- Stiffens the inner edge of a 3 mm pressed hood, beside the slot in which a robot's arm moves, and fixes that edge to the frame.
- Coordinates: x forward from the slew axis, z up from the ground, y from the machine's middle.
- The hood's edge lies at y = 221. Its outline passes about (110, 1539), (244, 1509), (407, 1459), (516, 1413), (607, 1364), (684, 1310) and (797, 1084).
- At the nose a lamp grille interrupts the hood between about z = 1141 and 1290.
- Frame wall: from y = 221 outward, with M8 threads at (250, 1472), (560, 1352) and (750, 1112).
- Arm hoses sweep the slot out to y = 208.
- The hood must lift off for service. Rubble falls on it.
- 200 a year, in left and right positions.

A 3 mm hood edge would flap, and at the grille there is no hood at all to hold its lower strip. A flat rim, welded along the edge and running on down past the grille, solves both.

It is laser-cut from 6 mm S235. Its outer edge follows the hood's outline, so it also sets the hood's shape during welding. The inner edge leaves a band 60 to 70 mm deep along the roof and 65 to 75 mm round the nose, where it has to bridge the grille.

Three 9 mm holes take M8 bolts into the frame wall. The bolts go in from the slot, so the hood comes off without reaching behind it. Rim and bolt head together stand 11.3 mm into the slot, and the hoses leave 13. That is why the rim is flat and not a folded angle.

Being flat, the same blank serves both sides.

CAD program (build123d, mm):

```python
"""Hood rim. It stiffens the hood along the arm's slot and across the grille.

x and z are the machine's, but the rim is drawn about y = 0: in place, its middle lies at y = 218 on the left and -218 on the right."""

import functools
import math
from collections import namedtuple
from build123d import *

CLEAR = {4: 4.5, 5: 5.5, 6: 6.6, 8: 9, 10: 11, 12: 13.5, 16: 17.5, 20: 22}
SEAM = 3
BODY_HALF = 595
SLOT_HALF = 215
RIM_T = 6
WALL_REAR = 110
WALL_Y = SLOT_HALF + RIM_T
NOSE = ((330, 595), (560, 546), (700, 442), (765, 312), (798, 215), (815, 150))
KNEE_Z = 870
NOSE_Z = 1085
NOSE_LEAN = 0.5
HOOD_REAR = -666
GUARD_TOP = 914
ROOF_ROWS = ((-720, 1628, 415, 595, 1422), (-393, 1603, 425, 595, 1398), (-120, 1574, 430, 595, 1377), (62, 1548, 428, 595, 1363),
             (244, 1509, 410, 592, 1350), (407, 1459, 370, 560, 1338), (516, 1413, 325, 505, 1329), (607, 1364, 280, 420, 1321),
             (690, 1307, 260, 390, 1281), (770, 1245, 255, 390, 1221), (850, 1178, 255, 390, 1154))
ROOF_CAMBER = 0.01
PANEL = ((-638, 1382, 30), (292, 1322, 25), (394, 1134, 25), (244, 962, 25), (-638, 968, 30))
PANEL_DEPTH = 16
PANEL_RAMP = 36
PANEL_CREASE = (-2.8, 2)  # the panel is deepest along a crease from its point: the crease's slope, and the angle at which the floor rises from it
GUARD_RISE = ((244, GUARD_TOP), (416, 1092), (840, 1078))
RIM_SCREWS = ((250, 1472), (560, 1352), (750, 1112))
Eye = namedtuple("Eye", "x y r")
SIDE = Plane.XZ


def sin(angle):
    return math.sin(math.radians(angle))


def cos(angle):
    return math.cos(math.radians(angle))


def swung(origin, angle, u, v=0):
    """The point u along and v across a link that leaves origin at angle."""
    return origin[0] + u * cos(angle) - v * sin(angle), origin[1] + u * sin(angle) + v * cos(angle)


def heading(a, b):
    return math.degrees(math.atan2(b[1] - a[1], b[0] - a[0]))


def outline(*stations):
    """A face through corners (x, y), rounded corners (x, y, r) and, counter-clockwise, round ends Eye(x, y, r)."""
    wheels = [s if isinstance(s, Eye) else Eye(s[0], s[1], 0) for s in stations]
    runs = []
    for a, b in zip(wheels, wheels[1:] + wheels[:1]):
        out = heading(a, b) - math.degrees(math.acos((a.r - b.r) / math.dist(a[:2], b[:2])))
        runs.append((swung(a, out, a.r), swung(b, out, b.r), out))
    edges = []
    for wheel, before, after in zip(wheels, runs[-1:] + runs, runs):
        if wheel.r:
            edges.append(Edge.make_three_point_arc(before[1], swung(wheel, before[2] + (after[2] - before[2]) % 360 / 2, wheel.r), after[0]))
        edges.append(Edge.make_line(after[0], after[1]))
    face = Face(Wire(edges))
    for s in stations:
        if len(s) == 3 and s[2] and not isinstance(s, Eye):
            face = face.fillet_2d(s[2], [min(face.vertices(), key=lambda v: math.dist((v.X, v.Y), s[:2]))])
    return face if face.normal_at().Z > 0 else -face


def shifted(points, distance, closed=False):
    """The corners of a polyline after its lines have moved to their left."""
    lines = [heading(a, b) for a, b in zip(points, [*points[1:], points[0]])]
    lines = [lines[-1], *lines] if closed else [lines[0], *lines[:-1], lines[-2]]
    turns = [(b - a + 180) % 360 - 180 for a, b in zip(lines, lines[1:])]
    return [(*swung(p, a + turn / 2, 0, distance / cos(turn / 2)), turn) for p, a, turn in zip(points, lines, turns)]


def holes(points, diameter):
    with Locations(*points):
        Circle(diameter / 2, mode=Mode.SUBTRACT)


def waist(points, first, last, width, ahead, inset):
    """Nose or tail in plan, narrowed to width, moved ahead and drawn in by inset."""
    curve = Edge.make_spline([(x + ahead, y - (BODY_HALF - width) * (y - points[-1][1]) / (BODY_HALF - points[-1][1])) for x, y in points], [first, last])
    spots = [curve.position_at(k / 10) + curve.tangent_at(k / 10).cross(Vector(0, 0, first[0])) * inset for k in range(11)]
    return Edge.make_spline(spots, [first, last], parameters=[curve.length * k / 10 for k in range(11)], scale=False)


def nose_plan(z, width=BODY_HALF, back=0, inset=0):
    nose = waist(NOSE, (1, 0, 0), (cos(-76), sin(-76), 0), width, -back, inset)
    a, b = nose @ 0, nose @ 1
    return Pos(0, 0, z) * Wire([nose, *Wire.make_polygon([b, (HOOD_REAR - 30, b.Y), (HOOD_REAR - 30, a.Y), a], close=False).edges()])


def roof_station(x):
    """The sizes of ROOF_ROWS at any x, blended smoothly from row to row."""
    k = max([0] + [k for k, row in enumerate(ROOF_ROWS[:-1]) if row[0] <= x])
    a, b, c, d = (ROOF_ROWS[min(max(k + step, 0), len(ROOF_ROWS) - 1)] for step in (-1, 0, 1, 2))
    span = c[0] - b[0]
    t = (x - b[0]) / span
    return [b[i] + (c[i] - b[i]) * t * t * (3 - 2 * t) + span * t * (1 - t) * ((1 - t) * (c[i] - a[i]) / (c[0] - a[0]) - t * (d[i] - b[i]) / (d[0] - b[0])) for i in range(1, 5)]


def roof_point(x, y):
    """Cambered roof, soft edge and crowned shoulder, which runs on past the crease."""
    (roof, edge, width, crease), knee = roof_station(x), 16
    out = knee * math.log1p(math.exp((y - edge) / knee)) / (width - edge)
    return Vector(x, y, roof - ROOF_CAMBER * (y - WALL_Y) - (roof - crease - ROOF_CAMBER * (width - WALL_Y)) * out * (0.74 + 0.26 * min(out, 2 - 1 / max(out, 1))))


@functools.cache
def under_roof(inset):
    def sunk(x, y):
        return roof_point(x, y) - (roof_point(x + 5, y) - roof_point(x - 5, y)).cross(roof_point(x, y + 5) - roof_point(x, y - 5)).normalized() * inset
    rows = [Edge.make_spline([sunk(x, SLOT_HALF - 80 + 15 * k) for k in range(36)], parameters=list(range(36))) for x in range(-720, 860, 45)]
    return Solid.extrude(Shell.make_loft([Wire([row]) for row in rows]).face(), (0, 0, -1200))


def panel_recess(inset):
    lean = math.hypot(1, PANEL_DEPTH / PANEL_RAMP) * PANEL_RAMP / PANEL_DEPTH
    rims = []
    for depth in (-PANEL_DEPTH / 2, PANEL_DEPTH + inset + 1):
        inward = depth * PANEL_RAMP / PANEL_DEPTH - inset * lean
        spots = shifted([p[:2] for p in PANEL], -inward, closed=True)
        rims.append(SIDE.offset(depth - BODY_HALF) * outline(*[(x, z, p[2] + 20 - inward) for (x, z, _), p in zip(spots, PANEL)]).outer_wire())
    (x, z, _), (slope, rise) = PANEL[2], PANEL_CREASE
    with BuildPart() as recess:
        add(Solid.make_loft(rims, ruled=True))
        for side in (1, -1):
            split(bisect_by=Plane((x, BODY_HALF - PANEL_DEPTH, z), z_dir=(side * sin(rise) * sin(slope), cos(rise), -side * sin(rise) * cos(slope))).offset(-inset))
    return recess.part


@functools.cache
def hood_form(inset):
    leaning = inset * (math.hypot(1, NOSE_LEAN) - 1)
    with BuildPart() as form:
        add(Solid.make_loft([nose_plan(KNEE_Z, inset=inset), nose_plan(NOSE_Z - inset / 4, inset=inset), nose_plan(1700, back=(1700 - NOSE_Z) * NOSE_LEAN + leaning, inset=inset)], ruled=True))
        add(under_roof(inset), mode=Mode.INTERSECT)
        add(panel_recess(inset), mode=Mode.SUBTRACT)
    return form.part


def slot_face(form):
    """The skin's section where the arm's slot begins."""
    return SIDE.to_local_coords(Pos(0, -WALL_Y, 0) * split(form, SIDE.offset(-WALL_Y), Keep.BOTTOM, mode=Mode.PRIVATE).faces().sort_by(Axis.Y)[0])


skin = slot_face(hood_form(0))
low = GUARD_RISE[2][1] + 2 * SEAM
with BuildPart() as rim:
    with BuildSketch(SIDE):
        add(skin)
        add(outline((WALL_REAR, 1700), (WALL_REAR, 1478), (300, 1432, 400), (545, 1325, 300), (640, 1255, 200), (722, low), (840, low), (840, 1700)), mode=Mode.INTERSECT)
        holes(RIM_SCREWS, CLEAR[8])
    extrude(amount=RIM_T / 2, both=True)

result = rim.part
```
